The palm closes a three-finger gripper's housing and carries its finger roots. Datum: the gripper's axis at the housing's rim; X points to the paired fingers.

- Rim: 132 × 126 mm, corners 20 mm, M4 threads at (−54, ±51) and (4, ±56).
- Single finger: its root block fills X −59 to −18, Y ±18, and doesn't turn. An 8 mm pin along X, through the outer wall at Y 0 and height 13, keeps it in.
- Paired fingers: root blocks from X 18 to 59. They turn ±10° on 8 mm pins along X, at Y ±35 and height 13, and need 22.5 mm of room inward and 21 mm outward of them. A 3 mm bar at X 15 to 18 links the two.
- A gear motor, 10 mm wide, drives the pin at Y 35 from X −6 to 4. Its 20 mm can runs on from Y 3 to −32, centred on X −1, and an M3 screw along X at Y 13 and height 9 holds it.
- A face plate, 29 × 100 mm with a 20 mm tongue to X 58, lies at height 40.5, on M3 screws at (±7, ±42) and (50, 0).
- Fingertips press with 60 N, 135 mm above the pins.
- 300 a year.

The bores for the turning pins, the close window for the fixed finger and the motor's seat must all agree, so I mill the palm from one block of 6061 aluminium and anodise it black. A casting would need nearly every face cut anyway.

The plate part is 21 mm thick and follows the housing's rim. A ridge with a tongue between the paired fingers rises to 40.5 mm to carry the face plate. The single finger's window leaves 0.05 mm round its block, so the window itself takes the finger's twist.

Each paired finger turns in 8.03 mm reamed bores, one in the outer wall, nearly 7 mm thick, and one in the wall under the ridge. With 30 N on each fingertip the moment is 4 N m, or about 80 N at bores some 50 mm apart, on the side where the motor's pocket leaves the inner wall thinnest.

Pockets from below take the motor and let the pins be put in. The flanks are open beside the paired fingers, and a slot through the tongue passes the link bar. Together they leave only a sill, 7 × 10 mm, along each flank to join the outer wall and the tongue to the rest, and no screw holds that end. A grip presses it down on the housing's rim, but a knock inward on the paired fingers with the same 4 N m each lifts it: 80 N × 48 mm on a sill's 117 mm³ is about 33 MPa even if the face plate doesn't help, and 6061-T6 yields at about 275. Sills only 3 mm high would have 10.5 mm³ each and bend, at about 365 MPa.

The model, in CadQuery:

```python
"""Palm. Its heights count from the tool flange, 102 under the housing's rim."""

from math import radians, tan
import cadquery as cq

PITCH = {2: 0.4, 2.5: 0.45, 3: 0.5, 4: 0.7, 5: 0.8, 6: 1, 8: 1.25, 12: 1.75, 16: 2}
CLEAR = {2: 2.4, 2.5: 2.9, 3: 3.4, 4: 4.5, 5: 5.5, 6: 6.6, 8: 9, 16: 18}
SHELL_TOP, SHELL_X, SHELL_Y, SHELL_CORNER = 102, 66, 63, 20  # height, half sizes, corner radius
FLANK_SCREWS = [(-42, 114)]  # (x, z) on both flanks: sunk M3 screws close the threads for a camera or a cable guide
PALM_DECK = 123
PALM_TOP = 142.5
PALM_RIDGE = (14.5, 50)
PALM_TONGUE = (58, 10)
PALM_SCREWS = [(-54, -51), (-54, 51), (4, -56), (4, 56)]
PALM_SIDE = (57, 10, 11)  # the palm is open beside the paired knuckles: where the opening ends, the sill under it, and its depth
PALM_PLATE_SCREWS = [(-7, -42), (-7, 42), (7, -42), (7, 42), (50, 0)]
FINGER_OUT, FINGER_APART, FINGER_Z = 42, 35, 132
SPREAD_DROP = 17
SPREAD_THICK = 3
SPREAD_ROOM = (22.5, 21)
SIDE_PLAY = 0.2
PIVOT_RUNS = 8.03
KEEPER = (5, 15)
KNUCKLE = dict(inner=-24, outer=17, half=18, pin=(-4, -22))
WORM = dict(radius=10.4, wide=10, seat=4)  # the gear motors: module 0.75, 23 teeth, a worm of 7.8 on the motor's axis

SPREAD_Z = FINGER_Z - SPREAD_DROP
TORQUE_PIN = (FINGER_APART + KNUCKLE["pin"][1], SPREAD_Z + KNUCKLE["pin"][0])
LINK_WALL = FINGER_OUT + KNUCKLE["inner"] - SPREAD_THICK - SIDE_PLAY


def oblong(x0, x1, y0, y1, radius, bottom, top):
    """An upright block with rounded corners."""
    return (
        cq.Workplane("XY", origin=((x0 + x1) / 2, (y0 + y1) / 2, bottom))
        .rect(x1 - x0, y1 - y0)
        .extrude(top - bottom)
        .edges("|Z")
        .fillet(radius)
    )


def turned(profile):
    return cq.Workplane("XZ").polyline(profile).close().revolve(360, (0, 0, 0), (0, 1, 0))


def rod(diameter, start, end, at):
    """A rod along X, at (y, z)."""
    return cq.Workplane("YZ", origin=(start, *at)).circle(diameter / 2).extrude(end - start)


def tap_drill(thread, depth):
    """The drill's diameter and full depth for a blind thread."""
    return round((thread - PITCH[thread]) * 20) / 20, depth + 2 * PITCH[thread]


def tapped(plane, thread, places, depth):
    """Cutters for blind threads that go down from the plane."""
    drill, deep = tap_drill(thread, depth)
    cutter = turned([
        (0, 0.2),
        (thread / 2, 0.2),
        (thread / 2, -depth),
        (drill / 2, -depth),
        (drill / 2, -deep),
        (0, -deep - drill / 2 * tan(radians(20))),
    ]).val()
    return cq.Workplane(plane).pushPoints(places).eachpoint(lambda loc: cutter.moved(loc), True)


palm = oblong(-SHELL_X, SHELL_X, -SHELL_Y, SHELL_Y, SHELL_CORNER, SHELL_TOP, PALM_DECK)

# The palm's face, with its tongue between the paired fingers.
(x, y), (tip, half) = PALM_RIDGE, PALM_TONGUE
ridge = (
    cq.Workplane("XY", origin=(0, 0, PALM_DECK))
    .polyline([(tip, half), (x, half), (x, y), (-x, y), (-x, -y), (x, -y), (x, -half), (tip, -half)])
    .close()
    .extrude(PALM_TOP - PALM_DECK)
)
ridge = (
    ridge.edges("|Z")
    .edges(cq.selectors.BoxSelector((x - 1, -half - 1, PALM_DECK), (x + 1, half + 1, PALM_TOP)))
    .fillet(3.2)
)
ridge = ridge.edges("|Z and >X").fillet(5)
ridge = ridge.edges("|Z and (>Y or <Y)").fillet(6)
palm = palm.union(ridge)

# The fingers' windows
thumb = KNUCKLE["half"] + 0.05
palm = palm.cut(oblong(
    -FINGER_OUT - KNUCKLE["outer"] - 0.05, -FINGER_OUT - KNUCKLE["inner"] + 0.05, -thumb, thumb, 3.2, SHELL_TOP, PALM_TOP
))
inner, outer = FINGER_APART - SPREAD_ROOM[0], FINGER_APART + SPREAD_ROOM[1]
for sides in ((inner, outer), (-outer, -inner)):
    palm = palm.cut(oblong(LINK_WALL, FINGER_OUT + KNUCKLE["outer"] + 0.1, *sides, 3.2, SHELL_TOP, PALM_TOP))

# The spread link's way through the tongue, which the palm's plate covers
palm = palm.cut(oblong(LINK_WALL, LINK_WALL + 6.4, -24, 24, 2.7, SHELL_TOP, PALM_TOP))

# The openings beside the paired knuckles
side_end, sill, side_depth = PALM_SIDE
side_low, side_high = SHELL_TOP + sill, PALM_DECK + 4
opening = (
    cq.Workplane("XY")
    .box(side_end - LINK_WALL, side_depth, side_high - side_low)
    .edges("|Y")
    .fillet(3.2)
)
for way in (1, -1):
    palm = palm.cut(opening.translate(
        ((LINK_WALL + side_end) / 2, way * (SHELL_Y - side_depth / 2), (side_low + side_high) / 2)
    ))

# The rooms for the spreading motor and for putting the shafts in
end = FINGER_APART + WORM["radius"] + 3.2
motor_ceiling = SPREAD_Z + 11
motor = (
    cq.Workplane("XY", origin=(0, 0, SHELL_TOP))
    .polyline([(-12, -end), (11, -end), (11, 10), (WORM["seat"], 10), (WORM["seat"], end), (-12, end)])
    .close()
    .extrude(motor_ceiling - SHELL_TOP)
    .edges("|Z")
    .fillet(3.2)
)
palm = palm.cut(motor)
for y in (FINGER_APART, -FINGER_APART):
    palm = palm.cut(oblong(-46, -4, y - 11, y + 11, 4, SHELL_TOP, SPREAD_Z + 5))

# The reamed holes along X
for y in (FINGER_APART, -FINGER_APART):
    palm = palm.cut(rod(PIVOT_RUNS, 2, SHELL_X, (y, SPREAD_Z)))
palm = palm.cut(rod(PIVOT_RUNS, -SHELL_X, -SHELL_X + 9, (0, SPREAD_Z)))

# From the deck
palm = (
    palm.copyWorkplane(cq.Workplane("XY", origin=(0, 0, PALM_DECK)))
    .pushPoints(PALM_SCREWS)
    .cboreHole(CLEAR[4], 8, 5)
)
palm = palm.cut(tapped(cq.Plane((0, 0, PALM_TOP), (1, 0, 0), (0, 0, 1)), 3, PALM_PLATE_SCREWS, 5.5))

# The torque pin's thread and the way to it
palm = palm.cut(rod(3, WORM["seat"] - 0.2, WORM["seat"] + 13, TORQUE_PIN))
palm = palm.cut(rod(6, -70, -11, TORQUE_PIN))

# From the underside: a screw with a sleeve behind each spreading shaft keeps it in
keeper_x = WORM["seat"] - WORM["wide"] - KEEPER[0] / 2 - 0.4
palm = palm.cut(tapped(
    cq.Plane((0, 0, motor_ceiling), (1, 0, 0), (0, 0, -1)),
    3,
    [(keeper_x, way * FINGER_APART) for way in (1, -1)],
    6.5,
))

# The flanks' screws: the tops of their ISO 10642 heads are 0.3 under the surface
head = turned([(0, 1), (1.12 * 3 + 1, 1), (0, -1.12 * 3)]).val()
for x, z in FLANK_SCREWS:
    for way in (1, -1):
        seat = cq.Plane((x, way * (SHELL_Y - 0.3), z), (1, 0, 0), (0, way, 0))
        surface = cq.Plane((x, way * SHELL_Y, z), (1, 0, 0), (0, way, 0))
        palm = palm.cut(cq.Workplane(obj=head.moved(cq.Location(seat))))
        palm = palm.cut(tapped(surface, 3, [(0, 0)], 7.3))

result = palm
```
